Main structural section of a robot servo. It ties motor, gears and output bearing to the customer's frame. Datum: centre of the mounting plane, z up, mm.

- Mounting: four M5 screws at (±16, ±59.5).
- Cover at z = 14, 55 x 104. Plastic case below z = 0, 50.3 x 99.3 inside, with bosses of R3.7 round its screws. M3 screws enter from both at (±24, ±48) and (±24, 13.5). Two 3 mm dowels at (-18.5, -48.5) and (18.5, 48.5) locate the cover.
- Output bearing 26 x 8 at (0, 24), z -12 to -4.
- Gear pins of 3, 3, 4 and 6 mm at (12.3, -19.3), (7.0, -34.6), (-10.2, -27.0), (-5.5, -2.9). Their shims rest at z = -4, -0.5, 3.5, -2.5.
- The last two pins carry wheels 29.1 and 38.4 across, above z = 4.
- Motor below at (-1.5, -19.3), face at z = -9: 13 mm nose, two M3 face screws 25 apart.
- Sensor board at z = -18.5 under the output, centred by two 3 mm holes at x = ±13.5, with M3 screws at x = ±18.5.
- Control board below: M3 standoffs at (±14, 43), and a heat sink's M3 screws at (±16, 4).
- Peak output torque 19.6 N m; last mesh 980 N.
- 1,500 a year.

The gear centres decide how this part is made. Bearing seat, pin holes and dowel holes all open upward, so one milling set-up cuts them and their spacing doesn't depend on re-clamping. A second set-up does the underside. Aluminium 6061-T6 is stiff and light enough, and takes threads and anodising.

A 5 mm deck reaches 9 mm below the ears, inside the plastic case, which it also locates. Posts of three heights rise from it and set the gears' levels. The two large wheels don't fit the 47.8 mm wide chamber, so round reliefs cut into its wall and leave about 2.2 mm.

The ears are 5 mm thick, each with a 5 mm middle rib. Peak torque alone puts 19.6 / (4 x 0.0616) = 80 N on each mounting screw.

Under the deck a boss surrounds the bearing, with a 21 mm hole below it that leaves a shoulder for the outer ring alone. Two posts beside it carry the sensor board, and their 2.9 mm pegs centre the board.

CAD program (CadQuery, mm):

```python
"""Ear frame."""

import math
import cadquery as cq


def toward(start, angle, distance):
    return (start[0] + distance * math.cos(math.radians(angle)), start[1] + distance * math.sin(math.radians(angle)))


WIDTH, LENGTH, CORNER_R = 55, 104, 3
FRAME_H = 14
OUTPUT = (0, 24)
SCREW_X, SCREW_END_Y, SCREW_MID_Y = 24, 48, 13.5
SCREWS = [(side * SCREW_X, y) for y in (-SCREW_END_Y, SCREW_MID_Y, SCREW_END_Y) for side in (-1, 1)]
M3, M3_CLEAR = 3, 3.4
LEAD_IN, SEAM_CHAMFER = 0.3, 0.25
SHIFT = 0.3  # plus on the pinions and minus on the wheels
PINION_TEETH = 12
MODULES = (0.5, 0.6, 0.8, 1, 1.25)
WHEEL_TEETH = (43, 42, 35, 37, 32)
THIRD_WHEEL, FOURTH_WHEEL = ((m, z, -SHIFT) for m, z in zip(MODULES[2:4], WHEEL_TEETH[2:4]))
BEARINGS_OF_AXLES = (-101.5, -101, -24, 71, 180)  # direction from each axle to the one that drives it, from the output on


def tip_d(module, teeth, shift):
    return module * (teeth + 2 + 2 * shift)


def lay_out_train():
    """Each axle's place."""
    places = [OUTPUT]
    for way, module, teeth in zip(BEARINGS_OF_AXLES, MODULES[::-1], WHEEL_TEETH[::-1]):
        places.append(toward(places[-1], way, module * (teeth + PINION_TEETH) / 2))
    return places[1:]


FOURTH, THIRD, SECOND, FIRST, MOTOR = lay_out_train()
FIRST_GEAR = dict(wheel_w=3, pinion_w=5.5, pin_d=3)
SECOND_GEAR = dict(wheel_w=3.5, pinion_w=5.5, pin_d=3)
THIRD_GEAR = dict(wheel_w=4, pinion_w=6.5, pin_d=4)
FOURTH_GEAR = dict(wheel_w=6, pinion_w=10.5, pin_d=6)
PIN_PRESS = 0.01
SHIM_T = 0.5
WHEEL_GAP = 0.5


def gear_height(cluster):
    return cluster["wheel_w"] + cluster["pinion_w"]


OVER_EARS, EAR_T, EAR_R = 132, 5, 4
EAR_HOLE_D, EAR_HOLE_CHAMFER = 5.5, 0.4  # clearance for M5, ISO 273
EAR_HOLES = [(x, y) for y in (-59.5, 59.5) for x in (-16, 16)]
RIB_W, RIB_ROOT_R, RIB_BEVEL = 5, 4, 5.5
DECK_DROP, DECK_T = 9, 5
DECK_FLOOR = DECK_T - DECK_DROP
SPIGOT_W, SPIGOT_L, SPIGOT_R, SPIGOT_NOTCH_R, SPIGOT_BLEND_R = 49.8, 98.8, 15, 3.9, 2  # locates the middle case
CHAMBER_W, CHAMBER_L, CHAMBER_R, CHAMBER_BOSS_R, CHAMBER_BLEND_R = 47.8, 96.6, 18, 4.8, 4.5
WHEEL_ROOM = 0.6  # round the tips of the two wheels that reach into the wall
FIRST_LEVEL = DECK_FLOOR + SHIM_T  # the gears' undersides: each wheel passes over the one before
SECOND_LEVEL = FIRST_LEVEL + FIRST_GEAR["wheel_w"] + WHEEL_GAP
THIRD_LEVEL = SECOND_LEVEL + SECOND_GEAR["wheel_w"] + WHEEL_GAP
TRAIN_TOP = THIRD_LEVEL + gear_height(THIRD_GEAR)
FOURTH_LEVEL = TRAIN_TOP - gear_height(FOURTH_GEAR)
SECOND_POST_TOP, THIRD_POST_TOP, FOURTH_POST_TOP = (z - SHIM_T for z in (SECOND_LEVEL, THIRD_LEVEL, FOURTH_LEVEL))
SMALL_POST_D, THIRD_POST_D, FOURTH_POST_D = 7, 8, 12  # round the pins, in deck and cover
DOWEL_D, DOWEL_L, DOWEL_IN_COVER, DOWEL_HOLE_SPARE = 3, 8, 3, 1
DOWEL_PRESS = 0.02  # tight in the frame and free in the cover
DOWELS = [(-18.5, -48.5), (18.5, 48.5)]
BEARING_D = 26
BEARING_W = 8
BEARING_SEAT_D, BEARING_SHOULDER_D = BEARING_D - 0.01, 21  # M7; the shoulder touches the outer ring only
LOWER_BEARING_Z = DECK_FLOOR - BEARING_W
DECK_BOSS_D, DECK_BOSS_BLEND_R, DECK_BOSS_END = 31, 3.5, LOWER_BEARING_Z - 1.5  # under the deck, round the lower bearing
SENSOR_POST_W, SENSOR_POST_RUN, SENSOR_POST_END = 7, 4, DECK_BOSS_END - 5  # two posts carry the sensor board
PEG_D, PEG_H, PEG_X = 2.9, 1.5, 13.5  # their pegs centre the chip under the magnet
THREAD_DEPTH, CORE_DEPTH = 6, 8  # of the blind M3 holes
EDGE_CHAMFER = 0.5
REAMER_SHORT = 0.5
CAN_NOSE_SEAT_D = 13.1
MOTOR_SCREW_R = 12.5
MOTOR_CLOCK = 145
MOTOR_SCREWS = [toward(MOTOR, MOTOR_CLOCK, side * MOTOR_SCREW_R) for side in (1, -1)]
SUNK_HEAD_D = 6.72  # ISO 10642 M3
SENSOR_SCREW_X = 18.5
SENSOR_SCREWS, PEGS = ([(side * x, OUTPUT[1]) for side in (-1, 1)] for x in (SENSOR_SCREW_X, PEG_X))
STANDOFFS = [(-14, 43), (14, 43)]
SINK_Y = 4
SINK_SCREW_X = 16
SINK_SCREWS = [(side * SINK_SCREW_X, SINK_Y) for side in (-1, 1)]
M3_PITCH = 0.5


def level(z):
    return cq.Workplane("XY", origin=(0, 0, z))


def rounded_block(width, length, corner_r, bottom, top):
    return level(bottom).rect(width, length).extrude(top - bottom).edges("|Z").fillet(corner_r)


def notched_block(width, length, corner_r, notch_r, blend_r, bottom, top):
    """A rounded rectangle that gives way to the two middle screws."""
    notches = level(bottom).pushPoints([(-SCREW_X, SCREW_MID_Y), (SCREW_X, SCREW_MID_Y)]).circle(notch_r).extrude(top - bottom)
    return (
        rounded_block(width, length, corner_r, bottom, top)
        .cut(notches)
        .edges("|Z")
        .filter(lambda e: abs(e.Center().x) > width / 2 - 0.01 and abs(e.Center().y - SCREW_MID_Y) < notch_r + 0.1)
        .fillet(blend_r)
    )


def deck_boss():
    """Under the deck: the boss of the lower bearing, with a foot for each post of the sensor board."""
    base = level(DECK_BOSS_END).center(*OUTPUT)
    feet = base.slot2D(2 * SENSOR_SCREW_X + SENSOR_POST_W, SENSOR_POST_W).extrude(-DECK_BOSS_END)
    return (
        level(DECK_BOSS_END)
        .center(*OUTPUT)
        .circle(DECK_BOSS_D / 2)
        .extrude(-DECK_BOSS_END)
        .union(feet)
        .edges("|Z")
        .filter(lambda e: abs(e.Center().x) < DECK_BOSS_D / 2)
        .fillet(DECK_BOSS_BLEND_R)
    )


def sensor_posts():
    x = SENSOR_SCREW_X - SENSOR_POST_RUN / 2
    return (
        level(SENSOR_POST_END)
        .pushPoints([(-x, OUTPUT[1]), (x, OUTPUT[1])])
        .slot2D(SENSOR_POST_RUN + SENSOR_POST_W, SENSOR_POST_W)
        .extrude(-SENSOR_POST_END)
    )


def ribbed_block():
    """The frame above the ears: the case's outline with a rib at each end."""
    return (
        rounded_block(WIDTH, LENGTH, CORNER_R, EAR_T, FRAME_H)
        .union(level(EAR_T).rect(RIB_W, OVER_EARS).extrude(FRAME_H - EAR_T))
        .edges("|Z")
        .filter(lambda e: abs(e.Center().x) < RIB_W and abs(e.Center().y) < OVER_EARS / 2 - 1)
        .fillet(RIB_ROOT_R)
    )


def bore(diameter, depth, lead_in=LEAD_IN):
    """A flat-bottomed hole with its lead-in, from z = 0 downward."""
    return (
        cq.Workplane("XZ")
        .polyline([(0, 0), (diameter / 2 + lead_in, 0), (diameter / 2, -lead_in), (diameter / 2, -depth), (0, -depth)])
        .close()
        .revolve(360, (0, 0, 0), (0, 1, 0))
    )


GEAR_PINS = [(FIRST, FIRST_GEAR, DECK_FLOOR, SMALL_POST_D), (SECOND, SECOND_GEAR, SECOND_POST_TOP, SMALL_POST_D),
             (THIRD, THIRD_GEAR, THIRD_POST_TOP, THIRD_POST_D), (FOURTH, FOURTH_GEAR, FOURTH_POST_TOP, FOURTH_POST_D)]
DECK_SEATS = [(place, gear["pin_d"] - PIN_PRESS, top, -DECK_DROP - 3 * REAMER_SHORT) for place, gear, top, _ in GEAR_PINS]
DECK_SEATS += [(place, DOWEL_D - DOWEL_PRESS, FRAME_H, FRAME_H + DOWEL_IN_COVER - DOWEL_L - DOWEL_HOLE_SPARE) for place in DOWELS]
WHEEL_RELIEFS = [(THIRD, tip_d(*THIRD_WHEEL) / 2 + WHEEL_ROOM), (FOURTH, tip_d(*FOURTH_WHEEL) / 2 + WHEEL_ROOM)]

holes = [((*OUTPUT, DECK_FLOOR), bore(BEARING_SEAT_D, BEARING_W))]
holes += [((*place, mouth), bore(d, mouth - floor)) for place, d, mouth, floor in DECK_SEATS]

frame = rounded_block(WIDTH, OVER_EARS, EAR_R, 0, EAR_T).faces("<Z").edges().chamfer(SEAM_CHAMFER)
frame = frame.union(ribbed_block())
frame = frame.faces(">Z").edges(">Y or <Y").chamfer(RIB_BEVEL)
frame = (
    frame.faces(">Z")
    .edges()
    .filter(lambda e: abs(e.Center().y) < OVER_EARS / 2 - RIB_BEVEL - 0.01)
    .chamfer(SEAM_CHAMFER)
)
frame = (
    frame.copyWorkplane(level(EAR_T))
    .pushPoints(EAR_HOLES)
    .cskHole(EAR_HOLE_D, EAR_HOLE_D + 2 * EAR_HOLE_CHAMFER, 90, EAR_T)
)

# the deck hangs in the middle case
frame = frame.union(notched_block(SPIGOT_W, SPIGOT_L, SPIGOT_R, SPIGOT_NOTCH_R, SPIGOT_BLEND_R, -DECK_DROP, 0))
frame = frame.faces("<Z").edges().chamfer(EDGE_CHAMFER)

# under it the bearing's boss, and the sensor board's posts with their pegs
frame = frame.union(deck_boss()).union(sensor_posts())
frame = frame.union(level(SENSOR_POST_END).pushPoints(PEGS).circle(PEG_D / 2).extrude(-PEG_H))
frame = frame.faces("<Z").edges().chamfer(LEAD_IN)

# gear chamber
frame = frame.cut(notched_block(CHAMBER_W, CHAMBER_L, CHAMBER_R, CHAMBER_BOSS_R, CHAMBER_BLEND_R, DECK_FLOOR, FRAME_H))
for place, radius in WHEEL_RELIEFS:
    frame = frame.cut(level(THIRD_POST_TOP).center(*place).circle(radius).extrude(FRAME_H))

# posts that set the gears' heights
for place, _, top, diameter in GEAR_PINS[1:]:
    frame = frame.union(level(DECK_FLOOR).center(*place).circle(diameter / 2).extrude(top - DECK_FLOOR))

# bearing seat, pin holes and dowel holes
for place, hole in holes:
    frame = frame.cut(hole.translate(place))
frame = frame.copyWorkplane(level(FRAME_H)).pushPoints([OUTPUT]).hole(BEARING_SHOULDER_D)

# the 545 motor's nose and its two M3 screws, 25 apart
frame = frame.copyWorkplane(level(FRAME_H)).pushPoints([MOTOR]).hole(CAN_NOSE_SEAT_D)
frame = (
    frame.copyWorkplane(cq.Workplane(cq.Plane((*MOTOR, -DECK_DROP), (1, 0, 0), (0, 0, -1))))
    .pushPoints([(0, 0)])
    .cskHole(CAN_NOSE_SEAT_D, CAN_NOSE_SEAT_D + 2 * EDGE_CHAMFER, 90, DECK_T)
)
frame = (
    frame.copyWorkplane(level(DECK_FLOOR))
    .pushPoints(MOTOR_SCREWS + SINK_SCREWS)
    .cskHole(M3_CLEAR, SUNK_HEAD_D, 90, DECK_T)
)

# M3 threads for the case screws, the standoffs and the sensor board
frame = frame.copyWorkplane(level(FRAME_H)).pushPoints(SCREWS + STANDOFFS).hole(M3)
for diameter, depth in ((M3, THREAD_DEPTH), (M3 - M3_PITCH, CORE_DEPTH)):
    frame = frame.cut(level(SENSOR_POST_END).pushPoints(SENSOR_SCREWS).circle(diameter / 2).extrude(depth))

result = frame
```
